Here's the bracket that hangs a servo on the front of a moving beam. Datum: the ball screw's axis at the motor's flange face.

The beam is 10 mm thick. Its front face is 30 mm to one side of the axis and its top 20 mm above it. At 7.5 mm from the flange it offers two M4 screws from behind, 9 mm above and below the axis, and two 3 mm dowels standing 4 mm out, 16 mm above and below; their spacing varies slightly.

The motor has a 40 mm flange, a pilot of 30 x 3 mm and four M3 screws on a 32.5 mm square. A clear sleeve of 29.8 mm diameter lies round the coupling from 3.5 to 30 mm and goes in from the motor's side. The coupling's set screw is at 8 mm and faces away from the beam. The next block begins at 30 mm; fixed parts pass 60 mm below the axis.

The motor weighs 0.32 kg and peaks at 0.32 N m. 100 a year.

The sleeve must slide in past the bracket, so the pilot's 30 mm bore goes straight through. With 0.32 kg and 0.32 N m to hold, a 15 mm plate of 6061-T6 is stiff enough and leaves half of the 30 mm free, so the clear sleeve can be seen through.

The foot on the beam has two M4 threads. Beside them, one dowel hole is round and one oblong, 3.03 x 4.03 mm, so the dowels place the mount even if their spacing is off. A lip reaches over the beam's top with 0.2 mm of air, which leaves the height to the dowels.

A 6 mm hole from the front, at mid-thickness, lets a key reach the set screw. Motor face and bore are milled in one set-up, which keeps them square. The four M3 threads run right through.

CAD program (OpenSCAD, mm):

```openscad
/* X motor mount. z runs along the screw, x points away from the beam, y is up.
   The origin is on the screw's axis at mid-thickness, 7.5 mm from the motor's
   flange face. A hook reaches over the top of the beam. */

$fn = 96;
eps = 0.01;

PITCH = 0.7;  // M4
THREAD_DEPTH = 9.5;
LEAD_IN = 0.5;
DOWEL_D = 3;
DOWEL_L = 8;
DOWEL_PILOT = 2.8;
DOWEL_DEPTH = DOWEL_L / 2 + 0.5;
// one dowel of each pair floats along their line, in an oblong hole
DOWEL_SLOT_W = 3.03;
DOWEL_FLOAT = 0.5;
BEAM_T = 10;
BEAM_H = 45;
BEAM_Z = 35;
BEAM_TOP = BEAM_Z + BEAM_H;
PILOT_D = 30;
MOTOR_HOLES = 32.5;
X_SCREW_OUT = 30;
X_SCREW_Z = 60;
X_MOUNT_T = 15;
X_MOUNT_FRONT = 27;
X_MOUNT_ABOVE = 26;
X_MOUNT_BELOW = 24;
X_ACCESS_D = 6;
HOOK_PLAY = 0.2;
// distances between the two screws and between the two dowels that hold and place the mount on the beam
X_FIXINGS = 18;
X_DOWELS = 32;
X = [1, 0, 0];
Z = [0, 0, 1];
ENDS = [-1, 1];

// A place whose z axis points along the unit vector z.
module at(point, z = Z)
    translate(point)
        rotate([0, acos(z[2]), atan2(z[1], z[0])])
            children();

// A hole from a point on a face with this outward normal.
module drill(point, normal, d, depth)
    at(point, normal)
        translate([0, 0, -depth])
            cylinder(d = d, h = depth + eps);

// Blind M4 thread; the core hole runs three pitches deeper.
module tap(point, normal) {
    drill(point, normal, 4, THREAD_DEPTH);
    drill(point, normal, 4 - PITCH, THREAD_DEPTH + 3 * PITCH);
}

// Reamed for half a dowel; the pilot hole runs deeper.
module dowel_hole(point, normal) {
    drill(point, normal, DOWEL_D, DOWEL_DEPTH);
    drill(point, normal, DOWEL_PILOT, DOWEL_DEPTH + 1);
}

// Oblong along y.
module dowel_slot(point, normal)
    hull()
        for (e = ENDS)
            drill(point + [0, e * DOWEL_FLOAT, 0], normal, DOWEL_SLOT_W, DOWEL_DEPTH);

module lead_in(point, normal, d, size = LEAD_IN)
    at(point, normal)
        translate([0, 0, -size - eps])
            cylinder(r1 = d / 2 - eps, r2 = d / 2 + size + eps, h = size + 2 * eps);

// In the foot that stands on the beam's face. The oblong hole sets the
// piece square, and the round one places it.
module x_fixings(z) {
    for (e = ENDS)
        tap([seat, e * X_FIXINGS / 2, z], -X);
    dowel_slot([seat, -X_DOWELS / 2, z], -X);
    dowel_hole([seat, X_DOWELS / 2, z], -X);
}

seat = -X_SCREW_OUT;
hook_under = BEAM_TOP - X_SCREW_Z + HOOK_PLAY;

difference() {
    linear_extrude(X_MOUNT_T, center = true)
        polygon([
            [seat, -X_MOUNT_BELOW],
            [X_MOUNT_FRONT, -X_MOUNT_BELOW],
            [X_MOUNT_FRONT, X_MOUNT_ABOVE],
            [seat - BEAM_T, X_MOUNT_ABOVE],
            [seat - BEAM_T, hook_under],
            [seat, hook_under]
        ]);

    drill([0, 0, X_MOUNT_T / 2], Z, PILOT_D, X_MOUNT_T + eps);
    for (e = ENDS)
        lead_in([0, 0, e * X_MOUNT_T / 2], Z * e, PILOT_D);
    for (i = ENDS, j = ENDS)
        drill([i * MOTOR_HOLES / 2, j * MOTOR_HOLES / 2, X_MOUNT_T / 2], Z, 3, X_MOUNT_T + eps);
    x_fixings(0);
    drill([X_MOUNT_FRONT, 0, 0], X, X_ACCESS_D, X_MOUNT_FRONT);
}
```
